A live 200 V ring board sits in a motor right in front of a dry friction brake. Please design the part that separates them and keeps brake dust off the board's back and rims.

Datum is the board's back, forward positive. The board is 116 outside, 78 inside and 1.6 thick; soldered wire ends stand 0.8 out of its back. Two 2 mm pegs come through on a 111.4 circle at 30° and 150° and end at −2.7. Three leads of 2.6 mm leave at x = −6, 0 and 6, y = −45.2, and two thin sensor leads together at x = 0, y = −49.6.

The housing around is 121 across. At the rim the next part begins at −3.4. A 72.6 mm rotor is pushed through the middle at assembly. The winding next to it may reach 145 °C. 3,000 a year.

The cover has to insulate, stand the heat and fit into 3.4 mm, so it is a shallow ring trough moulded in PPS-GF40 with 1.5 mm walls.

Ledges 0.6 wide carry the board's inner and outer edges. Between them the floor lies 1.2 behind the board, which leaves 0.4 over the wire ends. The back ends at −2.7, 0.7 clear of the next part.

Skirts reach 3 mm forward along both edges of the board, past its 1.6 of thickness, so dust has no straight way in. The outer skirt is 119.4 across, inside the 121 housing. The inner one leaves a 74.6 bore, 1 mm clear of the rotor on the radius.

Lead holes are 3.0 for leads of 2.6, to keep the gaps small. The two peg holes set the cover's angle. Skirts lean slightly for the mould, which parts at their edge.

CAD program (build123d, mm):

```python
"""Board cover. Lies between the live board and the brake, and keeps the brake's dust off the board's back and rims. z = 0 lies on the board's back."""

from math import cos, radians, sin
from build123d import *

OUTER_WALL_D = 109
OUTER_WALL_T = 2.4
PEG_CIRCLE = OUTER_WALL_D + OUTER_WALL_T
PEG_ANGLES = (30, 150)
PEG_HOLE_D = 2.2
BOARD_D = 116
BOARD_BORE_D = 78
BOARD_COVER_T, BOARD_COVER_ROOM, BOARD_COVER_SKIRT, BOARD_COVER_PLAY, BOARD_COVER_LEDGE = 1.5, 1.2, 3, 0.2, 0.6
LEAD_AT, LEAD_PITCH, LEAD_D = 45.2, 6, 2.6
PTC_HOLE_AT = 49.6
PTC_HOLE_D = 2.4


def polar(radius, angle):
    return radius * cos(radians(angle)), radius * sin(radians(angle))


def on_circle(diameter, angles, z=0):
    return [(*polar(diameter / 2, angle), z) for angle in angles]


def outline(points, plane=Plane.XY):
    """A polygon. A third number rounds that corner or, if negative, chamfers it."""
    with BuildSketch() as sketch:
        with BuildLine():
            Polyline([point[:2] for point in points], close=True)
        make_face()
        for x, y, size in (point for point in points if len(point) == 3 and point[2]):
            corner = sketch.vertices().sort_by_distance((x, y, 0))[0]
            fillet(corner, size) if size > 0 else chamfer(corner, -size)
    return plane * sketch.sketch


def section(points):
    """Half a section through the axis, from points (radius, z)."""
    return outline(points, Plane.XZ)


LEAD_PADS = [(k * LEAD_PITCH, -LEAD_AT) for k in (-1, 0, 1)]  # U, V, W

rim, bore, back, lean = BOARD_D / 2 + BOARD_COVER_PLAY, BOARD_BORE_D / 2 - BOARD_COVER_PLAY, -BOARD_COVER_ROOM - BOARD_COVER_T, 0.1
outer_ledge, inner_ledge = BOARD_D / 2 - BOARD_COVER_LEDGE, BOARD_BORE_D / 2 + BOARD_COVER_LEDGE
with BuildPart() as cover:
    revolve(section([(bore - BOARD_COVER_T, BOARD_COVER_SKIRT), (bore - BOARD_COVER_T + lean, back, 1.2), (rim + BOARD_COVER_T - lean, back, 1.2), (rim + BOARD_COVER_T, BOARD_COVER_SKIRT),
                     (rim + lean, BOARD_COVER_SKIRT), (rim, 0), (outer_ledge, 0), (outer_ledge - lean, -BOARD_COVER_ROOM, 0.3),
                     (inner_ledge + lean, -BOARD_COVER_ROOM, 0.3), (inner_ledge, 0), (bore, 0), (bore - lean, BOARD_COVER_SKIRT)]), Axis.Z)
    with BuildSketch(Plane.XY.offset(back)):
        with Locations(*LEAD_PADS):
            Circle(LEAD_D / 2 + 0.2)
        with Locations((0, -PTC_HOLE_AT)):
            Circle(PTC_HOLE_D / 2)
        with Locations(*on_circle(PEG_CIRCLE, PEG_ANGLES)):
            Circle(PEG_HOLE_D / 2)
    extrude(amount=BOARD_COVER_T, mode=Mode.SUBTRACT)

result = cover.part
```
